- Job: the fixed gear in the base of a benchtop robot. A motor on the turning deck walks its pinion round the outside, which turns the deck.
- Datum: the deck's axis and the base's flat seat.
- Base: the seat reaches out to 243 mm diameter. Inside it stands a spigot, 215.9 mm across and 3 mm high. Six M4 threads, 9.8 mm deep, are evenly spaced on a 231 mm circle.
- Pinion: stainless steel, 18 teeth, module 1.5, 20 degrees, axis 139.5 mm from the datum axis. It is split: one half works from 0 to 3.9 mm above the seat, the other from 4 to 10 mm.
- Headroom: the deck passes 10.5 mm above the seat.
- Load: 0.8 Nm at the pinion, either way. A spring between its halves adds 0.3 Nm.
- Weight counts, as people carry the robot. Alcohol and spills may get in.
- 200 a year.

The centre distance sets the tooth count: 2 × 139.5/1.5 − 18 = 168. I make the gear 9.5 mm wide, so both pinion halves bear on it and 1 mm stays free under the deck.

The upper half carries the motor's torque and the spring's, so the tooth force is up to 1.1 Nm / 13.5 mm = 81 N. Over 5.5 mm of width, the root sees about 81/(5.5 × 1.5 × 0.46) = 21 MPa. Aluminium 6061 bears that easily and weighs about 0.33 kg, where steel would weigh 1 kg. Against a steel pinion its flanks would wear, so they are hard anodised, 30 µm thick.

The blank is milled and the teeth are hobbed, thinned by 0.05 module for running play. The 216 mm bore centres on the spigot with 0.1 mm of play. Six counterbores leave 3.6 mm under the M4 heads and sink them 1.9 mm below the top. Between counterbore and tooth root 4.6 mm of metal remains.

The part in build123d (millimetres):

```python
"""Ring gear."""

from collections import namedtuple
from math import acos, cos, degrees, pi, radians, sin, tan
from build123d import *

BASE_TURN = -40
SEAT_Z = 17.5
GEAR_Z = 20
GEAR_W = 9.5
GEAR_BORE = 216
MODULE, GEAR_TEETH, PINION_TEETH = 1.5, 168, 18
LASH = degrees(0.1 / (PINION_TEETH / 2))  # by which the pinion's halves stand apart
DECK_Z = 30.5
PLINTH = 44
NEST_FLOOR = 50
GROOVE_TURN = 124
SPINE_BACK = 150
SPINE_TOP = 772
SPINE_X = 40
BAY_BACK = 126
STRIP_X = 41.5
BAND_Z = 776
STRIP_L = BAND_Z - PLINTH - 0.5
STRIP_Z = PLINTH + STRIP_L / 2
LIGHT_Z = BAND_Z + 1
RAIL_Y = 101.5
RAIL_Z = 77
BLOCK_Y = 77.5
RAISED = 342.5
BLOCK_Z = RAIL_Z + RAISED
BELT_Y = 106
DRIVE_Z = 65
IDLER_Z = 752
CLAMP_Y = BLOCK_Y + 2
STOP_Y = 88
STOP_Z = RAIL_Z - 8
CHAIN_X = -24.5
CHAIN_R = 18
CHAIN_H = 10
CHAIN_PITCH = 16
CHAIN_Y, CHAIN_Z = BAY_BACK - 2 * CHAIN_R - CHAIN_H, BLOCK_Z - CHAIN_PITCH
LINK, ELBOW_TURN, WRIST_TURN, ARM_Z, FORE_Z = 217, 25, -46, 458, 400
ROOT = 286
ARM_H = 28
ARM_FLOOR = 5
ARM_LID = 2
FORE_H = 27
FORE_FLOOR = 3
LEDGE = 10
PILLAR = 15
ELBOW_CENTRES = 266.4
WRIST_CENTRES = 160.1
WRIST_MOTOR_Y = WRIST_CENTRES - LINK
FORK_HOLES = (34, 41)
GRIP_DROP, GRIP_SEAM, CHASSIS_Z, CHASSIS_TOP, PLATE_Z, PLATE_TOP = 61, 32, 16, 19, 44, 48
KNOBS = [(-31, -42), (31, -42)]
KNOB_H = 2.6
LOBE_TOP = 50
PIVOT_Y = 31
PIVOT_Z = PLATE_Z + 1.5
KNOB_RISE = (0.3, 0)
RACK_Y = -63
RACK_Z = 3
RACK_H = 5
RACK_END = 52.5
SLIDE_Y = 14.5
SLIDE_X = -4.5
FINGER_T = 5
SPRING_X = (-36.5, 23.5)
SPRING_Y = 29.5
POST_T = 6
ROD_L = 2 * (POST_T - SPRING_X[0])
UP, DOWN, AHEAD, BEHIND, LEFT, RIGHT = Rot(0, 0, 0), Rot(180, 0, 0), Rot(90, 0, 0), Rot(-90, 0, 0), Rot(0, -90, 0), Rot(0, 90, 0)
BASE, TOWER, LIFT = Rot(Z=BASE_TURN), Pos(0, 0, 0), Pos(0, 0, BLOCK_Z)
ARM, FORE = Pos(0, -LINK, ARM_Z), Pos(0, -LINK, FORE_Z) * Rot(Z=ELBOW_TURN)
NOSE = FORE * Pos(0, -LINK)
WRIST = NOSE * Rot(Z=WRIST_TURN)
GRIP = WRIST * Pos(Z=-GRIP_DROP)
JAWS = [GRIP * Pos(0, RACK_Y) * Rot(Z=turn) for turn in (0, 180)]
MESH = BASE_TURN + 73 * 360 / GEAR_TEETH
BASE_DRIVE = Rot(Z=MESH) * Pos(MODULE * (GEAR_TEETH + PINION_TEETH) / 2, 0, PLINTH) * Rot(Z=-MESH) * DOWN
BASE_ROTOR = BASE_DRIVE * Rot(Z=-MESH - 180 / PINION_TEETH - LASH / 2)
LIFT_DRIVE = Pos(SPINE_X, BELT_Y, DRIVE_Z) * LEFT
ELBOW_DRIVE = ARM * Pos(0, ELBOW_CENTRES)
GRIP_DRIVE = JAWS[0] * Pos(Z=CHASSIS_TOP) * DOWN
CONTROLLER = Plane((-SPINE_X - 6, 120, 320), x_dir=(0, -1, 0), z_dir=(-1, 0, 0)).location
CHAIN_FIXED = Pos(CHAIN_X, BAY_BACK, CHAIN_Z) * AHEAD


def polar(r, angle):
    return r * cos(radians(angle)), r * sin(radians(angle))


def grid(way, xs, ys, zs):
    return [Pos(x, y, z) * way for x in xs for y in ys for z in zs]


def circle(way, d, count, z, start=0, y=0):
    return [Pos(0, y) * Pos(*polar(d / 2, start + 360 * k / count), z) * way for k in range(count)]


CLIPS = [*grid(LEFT * Rot(Z=90), [-SPINE_X], [92], (90, 160)), Pos(-SPINE_X, 120, 180) * LEFT * Rot(Z=90), *grid(RIGHT * Rot(Z=90), [SPINE_X], [120], (270, 390))]
LIGHT_CLIPS = grid(LEFT * Rot(Z=90), [-SPINE_X], [95], (480, 600, 720))
SIDE_CLIP, LID_CLIPS = Pos(32, 247.5, 12) * RIGHT * Rot(Z=90), grid(UP, [0], (170, 76), [ARM_H + ARM_LID])
Screw = namedtuple("Screw", "kind d length frame places")
CAP, BUTTON, SUNK, GRUB = "ISO4762", "ISO7380", "ISO10642", "ISO4026"
CLEAR = {2: 2.4, 2.5: 2.9, 3: 3.4, 4: 4.5, 5: 5.5}
HEAD = {2: 3.8, 2.5: 4.5, 3: 5.5, 4: 7, 5: 8.5, 6: 10}
FLANGE = grid(DOWN, (-16.5, 16.5), (-16.5, 16.5), [-5])
CONTROLLER_HOLES = grid(UP, (-22, 22), (-65, 65), [1.6])
SCREWS = {
    "Bearing screw": Screw(CAP, 5, 20, BASE, circle(UP, 105, 8, SEAT_Z + 9.6, 22.5)),
    "Gear screw": Screw(CAP, 4, 12, BASE, circle(UP, 231, 6, GEAR_Z + 3.6, 15)),
    "Post screw": Screw(CAP, 4, 12, BASE, [Pos(Z=5) * DOWN]),
    "Nest screw": Screw(SUNK, 4, 20, BASE, [Pos(Z=NEST_FLOOR)]),
    "Deck screw": Screw(CAP, 5, 20, TOWER, circle(UP, 65, 8, PLINTH - 5.5, GROOVE_TURN + 22.5)),
    "Spine screw": Screw(CAP, 5, 20, TOWER, grid(DOWN, (-34, 0, 34), [145], [DECK_Z + 5.5]) + [Pos(0, 107.5, DECK_Z + 5.5) * DOWN]),
    "Stop screw": Screw(CAP, 4, 16, TOWER, [Pos(3, STOP_Y, DECK_Z + 5.5) * DOWN]),
    "Bumper screw": Screw(CAP, 6, 16, TOWER, [Pos(-9, STOP_Y, STOP_Z) * LEFT]),
    "Rail screw": Screw(CAP, 3, 14, TOWER, grid(AHEAD, [0], [RAIL_Y - 8], range(RAIL_Z + 17, SPINE_TOP, 60))),
    "Base servo screw": Screw(CAP, 3, 12, TOWER, [BASE_DRIVE * p for p in FLANGE]),
    "Lift servo screw": Screw(CAP, 3, 10, TOWER, [LIFT_DRIVE * p for p in FLANGE]),
    "Idler screw": Screw(CAP, 5, 12, TOWER, [Pos(SPINE_X + 1, BELT_Y, IDLER_Z) * RIGHT]),
    "Controller screw": Screw(CAP, 3, 12, TOWER, [CONTROLLER * p for p in CONTROLLER_HOLES]),
    "Tower clip screw": Screw(BUTTON, 3, 6, TOWER, [p * Pos(Z=1.5) for p in CLIPS + LIGHT_CLIPS]),
    "Head screw": Screw(BUTTON, 4, 12, TOWER, grid(UP, (-34, 0, 34), [145], [BAND_Z]) + [Pos(0, 107.5, BAND_Z)]),
    "Strip screw": Screw(BUTTON, 2.5, 6, TOWER, [Pos(Z=STRIP_Z) * Rot(Y=a) * p for a in (0, 180) for p in grid(RIGHT, [STRIP_X], [82.7], range(-310, 300, 200))]),
    "Chain screw": Screw(SUNK, 3, 8, TOWER, [CHAIN_FIXED * p for p in grid(UP, [0], (9.5, 18.5), [2.5])]),
    "Light screw": Screw(CAP, 3, 6, TOWER, grid(UP, (-55, 28), [108], [LIGHT_Z + 1.6])),
    "Cover screw": Screw(BUTTON, 4, 12, TOWER, grid(BEHIND, (-14, 14), [SPINE_BACK + 3.8], range(95, SPINE_TOP, 210))),
    "Cap screw": Screw(CAP, 3, 10, TOWER, grid(DOWN, (-50, 45), [132], [SPINE_TOP])),
    "Block screw": Screw(CAP, 4, 8, LIFT, grid(AHEAD, (-13, 13), [BLOCK_Y - 3.5], (15.5, 41.5))),
    "Clamp screw": Screw(CAP, 3, 20, LIFT, grid(AHEAD, [30.5], [CLAMP_Y], (9.5, 18.5))),
    "Carriage chain screw": Screw(CAP, 3, 8, LIFT, grid(AHEAD, [CHAIN_X + 3.5], [CHAIN_Y - 8], (9.5, 18.5))),
    "Arm screw": Screw(CAP, 4, 12, ARM, grid(AHEAD, (-19, 19), [ROOT - 5], (9.5, 19))),
    "Elbow collar screw": Screw(BUTTON, 4, 12, ARM, circle(UP, 48, 4, ARM_FLOOR, 45)),
    "Elbow servo screw": Screw(CAP, 3, 10, ARM, circle(UP, 28, 4, ARM_FLOOR, 45, ELBOW_CENTRES)),
    "Elbow fork screw": Screw(BUTTON, 3, 6, ARM, grid(UP, [0], FORK_HOLES, [ARM_H + 1.5])),
    "Arm lid screw": Screw(BUTTON, 3, 8, ARM, grid(UP, (-29, 29), range(52, ROOT, 45), [ARM_H + ARM_LID]) + [p * Pos(Z=1.5) for p in LID_CLIPS]),
    "Arm clip screw": Screw(BUTTON, 3, 6, ARM, [SIDE_CLIP * Pos(Z=1.5)]),
    "Arm cover screw": Screw(CAP, 3, 14, ARM, grid(DOWN, (-20, 20), [225], [-3]) + [Pos(0, 100, -3) * DOWN]),
    "Elbow shaft screw": Screw(CAP, 4, 20, FORE, circle(DOWN, 38, 4, FORE_H - 15.5, 45)),
    "Wrist collar screw": Screw(SUNK, 3, 8, FORE, circle(UP, 33.5, 4, FORE_FLOOR, 45, -LINK)),
    "Wrist servo screw": Screw(CAP, 3, 8, FORE, grid(DOWN, (-19.5, 19.5), [WRIST_MOTOR_Y], [LEDGE - 4])),
    "Wrist fork screw": Screw(BUTTON, 3, 6, FORE, [Pos(0, FORK_HOLES[1] - LINK, PILLAR + 1.5)]),
    "Forearm lid screw": Screw(SUNK, 3, 16, FORE, [Pos(0, FORK_HOLES[0] - LINK, PILLAR + 10.5)]),
    "Forearm board screw": Screw(BUTTON, 3, 6, FORE, grid(UP, [0], (-88, -160), [PILLAR + 1.6])),
    "Forearm cover screw": Screw(CAP, 3, 20, FORE, grid(DOWN, (-20, 20), [-110], [LEDGE - 5])),
    "Wrist plate screw": Screw(SUNK, 3, 8, GRIP, circle(UP, 28, 4, PLATE_TOP, 45)),
    "Pivot screw": Screw(BUTTON, 4, 12, GRIP, [Pos(0, PIVOT_Y, PIVOT_Z + 2.5)]),
    "Pivot post screw": Screw(BUTTON, 4, 8, GRIP, [Pos(0, PIVOT_Y, CHASSIS_Z) * DOWN]),
    "Knob screw": Screw(SUNK, 2.5, 8, GRIP, [Pos(*p, LOBE_TOP + KNOB_H + rise) for p, rise in zip(KNOBS, KNOB_RISE)]),
    "Actuator screw": Screw(CAP, 2, 5, GRIP, [Pos(x, y + dy, CHASSIS_TOP + 2.5) for x, y in KNOBS for dy in (-10.5, 10.5)]),
    "Grip motor screw": Screw(CAP, 2, 5, GRIP, grid(UP, [0], (RACK_Y - 9, RACK_Y + 9), [CHASSIS_TOP + 2])),
    "Camera screw": Screw(CAP, 2, 5, GRIP, grid(UP, (-16, 16), [-83], [CHASSIS_TOP + 2])),
    "Gripper board screw": Screw(CAP, 3, 8, GRIP, [Pos(0, 19, CHASSIS_TOP + 4.6)]),
    "Gripper lid screw": Screw(CAP, 2.5, 16, GRIP, grid(UP, (-17, 17), [-43], [GRIP_SEAM])),
    "Rod post screw": Screw(CAP, 2.5, 10, GRIP, grid(DOWN, ((POST_T - ROD_L) / 2, (ROD_L - POST_T) / 2), [RACK_Y + SPRING_Y - 8], [CHASSIS_Z - 7.5])),
    "Slide screw": Screw(CAP, 2, 5, GRIP, grid(DOWN, range(-30, 31, 15), (RACK_Y - SLIDE_Y, RACK_Y + SLIDE_Y), [CHASSIS_Z - 2.3])),
    "Rack screw": Screw(CAP, 2, 5, JAWS[0], [Rot(Z=a) * p for a in (0, 180) for p in grid(DOWN, (SLIDE_X - 6.5, SLIDE_X + 6.5), (-SLIDE_Y - 6, -SLIDE_Y + 6), [RACK_Z + 2.2])]),
    "Finger screw": Screw(CAP, 2.5, 10, JAWS[0], [Rot(Z=a) * p for a in (0, 180) for p in grid(RIGHT, [RACK_END + FINGER_T], (-7, 7), [RACK_Z + RACK_H / 2])]),
    "Shell screw": Screw(CAP, 3, 10, GRIP, grid(DOWN, (-31, 31), [-19], [CHASSIS_Z - 2.5]) + [Pos(10, 28, CHASSIS_Z - 2.5) * DOWN]),
    "Base pinion screw": Screw(GRUB, 4, 5, BASE_ROTOR, [Pos(8.5, 0, 9.5) * RIGHT]),
    "Lift pulley screw": Screw(GRUB, 4, 5, LIFT_DRIVE, [Pos(8.5, 0, 9) * RIGHT]),
    "Elbow pinion screw": Screw(GRUB, 3, 4, ELBOW_DRIVE, [Pos(6, 0, 6.4) * RIGHT]),
    "Grip pinion screw": Screw(GRUB, 2, 3, GRIP_DRIVE, [Pos(4, 0, 8) * RIGHT]),
}
CUT = Mode.SUBTRACT
ON, UNDER = (Align.CENTER, Align.CENTER, Align.MIN), (Align.CENTER, Align.CENTER, Align.MAX)


def disc(d, z0, z1, mode=Mode.ADD, at=((0, 0),)):
    with Locations(*at), Locations((0, 0, z0)):
        Cylinder(d / 2, z1 - z0, align=ON, mode=mode)


def teeth(module, count, z0, z1):
    """A spur gear of 20 degrees, its teeth thinned by 0.05 module."""
    pitch, base = module * count / 2, module * count / 2 * cos(radians(20))
    root, tip = pitch - 1.25 * module, pitch + module
    involute = lambda r: tan(acos(min(1, base / r))) - acos(min(1, base / r))
    half = lambda r: degrees((pi / 2 - 0.05) / count + involute(pitch) - involute(r))
    with BuildSketch(Plane.XY.offset(z0), mode=Mode.PRIVATE) as section:
        flanks = [[polar(r, side * half(r)) for r in (root, max(root, base), pitch, tip)] for side in (-1, 1)]
        tooth = [Edge.make_three_point_arc(*f[1:]) for f in flanks] + [Edge.make_line(*f[:2]) for f in flanks if root < base]
        tooth += [Edge.make_line(flanks[0][3], flanks[1][3]), Edge.make_line(flanks[1][0], polar(root, 360 / count - half(root)))]
        add(Face(Wire([edge.rotate(Axis.Z, 360 * k / count) for k in range(count) for edge in tooth])))
    extrude(section.sketch, z1 - z0, dir=(0, 0, 1))


def seats(name, frame=None):
    """Where these screws stand, seen from another frame than their own if one is given."""
    screw = SCREWS[name]
    return [frame.inverse() * screw.frame * p for p in screw.places] if frame else screw.places


def clear(*names, sink=0, frame=None):
    """Clearance holes, counterbored over the length sink."""
    for name in names:
        kind, d, length, *_ = SCREWS[name]
        disc(CLEAR[d], -length - 1, 0, CUT, seats(name, frame))
        if kind == SUNK:
            with Locations(*seats(name, frame)):
                Cone(d / 2, 1.12 * d, 0.62 * d, align=UNDER, mode=CUT)
        elif sink:
            disc(HEAD[d] + (1 if d > 2.5 else 0.4), 0, sink, CUT, seats(name, frame))


blank = False

with BuildPart() as gear:
    if blank:
        disc(MODULE * (GEAR_TEETH + 2), 0, GEAR_W)
    else:
        teeth(MODULE, GEAR_TEETH, 0, GEAR_W)
    disc(GEAR_BORE, 0, GEAR_W, CUT)
    clear("Gear screw", sink=7, frame=BASE * Pos(Z=GEAR_Z))

result = gear.part
```
